At a crane boom's tip, two 8 mm cheeks, 102 mm apart inside, reach down from the last section and carry the rope sheave. This part closes the section's open end and keeps the cheeks from swaying. With the sheave's axis as datum, the section ends 45 mm ahead; there its top is 316 mm and its keel 156 mm above. The sheave's rim has a radius of 80 mm. A 12 mm guide bar crosses between the cheeks 30 mm ahead of the axis and 83 mm above it. A swinging load pulls the sheave sideways with about 0.5 kN, either way. It stands in the weather. 200 a year.

A lid no deeper than the boom would close the end but leave the cheeks free below it. I carry the plate on for 61 mm below the keel, as a web between the cheeks. Its lower edge then lies 95 mm above the sheave's axis and clears the guide bar by 13 mm. The free length of cheek that a sideways pull can bend is shorter by those 61 mm.

The result is a plain rectangle, 102 × 221 mm, which fits between the cheeks and lies against the section's end. It is welded in. At 6 mm it is stiff across the narrow gap and adds about 1 kg at the boom's tip, where weight costs payload. It is S355, laser-cut, with no holes that let rain in.

CAD program (CadQuery, mm):

```python
"""Head plate: x runs across the boom and y up, with the sheave's axis at y = -85; z = 0 lies against the section's end."""

import cadquery as cq

HALF = (78, 69, 60, 51)
TOP = (297, 275, 253, 231)
COLLAR_T = 6

plate = (
    cq.Workplane("XY")
    .moveTo(0, 10)
    .rect(2 * HALF[3], TOP[3] - 10, centered=(True, False))
    .extrude(COLLAR_T)
)

result = plate
```
